A servo motor drives a robot's forearm joint through one spur pair, and this is the small gear. Distances run from the motor's mounting face. The shaft is 22 mm in diameter, with a shoulder at 4 mm, its end at 55 mm, a 6 mm wide key that stands 13.5 mm from the axis, and an M6 thread in its end for a 20 mm long bolt. The mating wheel has 74 teeth of module 2, lies between 44 and 64 mm, and turns on an axis 100 mm away. The gear must enter through a 110 mm opening together with the motor. Peak torque is 28.5 N m, top speed 3,000 rpm, and the direction reverses constantly in grease. One per robot makes 300 a year.

With module 2 and a centre distance of 100 mm, the pinion gets 100 − 74 = 26 teeth. Peak tooth force is 28.5 / 0.026 = 1,100 N, or about 80 MPa in bending over 20 mm. The tooth flanks, which roll and slide under that force at up to 3,000 rpm, ask more than the roots, so the gear is 16MnCr5, hobbed and case-hardened, with its bore ground afterwards.

The teeth run from 43 to 65 mm and overlap the wheel by 1 mm at each end. The hub is 39 mm across, under the 47 mm root circle, so the hob runs out freely.

The key takes the torque, and the bolt only holds the gear against the shaft's shoulder. For that, the 22 mm bore ends at 56 mm, 1 mm past the shaft, in a 29 mm recess for a washer. The washer thus presses on the gear and never on the shaft. At least 9 mm of metal remains under the teeth.

The model, in FreeCAD:

```python
"""Pinion 4."""

import math
import FreeCAD as App
import Part
from FreeCAD import Vector

PLAY = 0.04


def polar(r, angle, about=(0, 0)):
    return about[0] + r * math.cos(math.radians(angle)), about[1] + r * math.sin(math.radians(angle))


SHOULDER_H = 4
SET_SCREW = 6

# The motor; z runs out along the shaft from the mounting face.
shaft = (22, 55)  # d, length
key = (6, 6, 36, 3.5)  # width, height, length, depth in the shaft
draw = (6, 13)  # the bolt that draws a gear onto the shaft, and how far it enters
key_top = shaft[0] / 2 + key[1] - key[3]
hub = 2 * (key_top + SET_SCREW)

# The reducer
length = 105
flange = (30, 55)  # its two faces under the carrier's

GEARS_4 = (2, 26, 74, 20)
BACKLASH = 0.15
DRAW_BOLT_L = 20  # the key drives the gear, and this bolt keeps it on the shaft
WHEEL_GAP = 6
NECK_X = (150, 270)
ROOT_X = NECK_X[1] + flange[1]


def teeth(module, count, z):
    """An involute gear's outline, with a tooth on the x axis."""
    pitch, tip, root = (module * (count / 2 + k) for k in (0, 1, -1.25))
    base = pitch * math.cos(math.radians(20))

    def involute(r):
        a = math.acos(base / max(r, base))
        return math.degrees(math.tan(a) - a)

    def half(r):
        return 90 / count - math.degrees(BACKLASH / 2 / pitch) + involute(pitch) - involute(r)

    def spline(points):
        curve = Part.BSplineCurve()
        curve.interpolate(points)
        return curve.toShape()

    radii = [root + (tip - root) * k / 4 for k in range(5)]
    edges = []
    for k in range(count):
        middle, step = 360 * k / count, 360 / count
        up, down = ([Vector(*polar(r, middle + way * half(r)), z) for r in radii] for way in (-1, 1))
        edges += [
            spline(up),
            Part.Arc(up[-1], Vector(*polar(tip, middle), z), down[-1]).toShape(),
            spline(down[::-1]),
            Part.Arc(down[0], Vector(*polar(root, middle + step / 2), z),
                     Vector(*polar(root, middle + step - half(root)), z)).toShape(),
        ]
    return Part.Face(Part.Wire(edges))


def pinion_profile(lead=0.5):
    """The profile (r, z) of the turned piece, with the outer corners chamfered."""
    bore, outside, tip = shaft[0] / 2, hub / 2, module * (count + 2) / 2
    wide = recess / 2
    step = end - width - 2
    over = 1  # the chamfers run on past the tips of the teeth
    return [
        (outside - lead, SHOULDER_H),
        (outside, SHOULDER_H + lead),
        (outside, step),
        (tip - lead, step),
        (tip + over, step + lead + over),
        (tip + over, end - lead - over),
        (tip - lead, end),
        (wide + lead, end),
        (wide, end - lead),
        (wide, floor),
        (bore + lead, floor),
        (bore, floor - lead),
        (bore, SHOULDER_H + lead),
        (bore + lead, SHOULDER_H),
    ]


module, count, _, width = GEARS_4

# From the motor's face to the pinion's far end
end = ROOT_X - NECK_X[0] - length - WHEEL_GAP + 1

# Where the draw bolt's head bears, from the motor's face
draw_seat = shaft[1] - draw[1] + DRAW_BOLT_L

# Diameter and floor of the pinion's recess; it clears the keyway
recess, floor = math.ceil(2 * key_top) + 2, draw_seat - draw[0]

points = [Vector(r, 0, z) for r, z in pinion_profile()]
blank = Part.Face(Part.makePolygon(points + points[:1])).revolve(Vector(0, 0, 0), Vector(0, 0, 1), 360)
# The seam lies between two teeth and within the keyway
blank.rotate(Vector(0, 0, 0), Vector(0, 0, 1), 180 / count)

gear = blank.common(teeth(module, count, 0).extrude(Vector(0, 0, end)))

key_width = key[0] + PLAY
keyway = Part.makeBox(key_top, key_width, end - SHOULDER_H, Vector(0.1, -key_width / 2, SHOULDER_H))

result = gear.cut(keyway).removeSplitter()
Part.show(result)
```
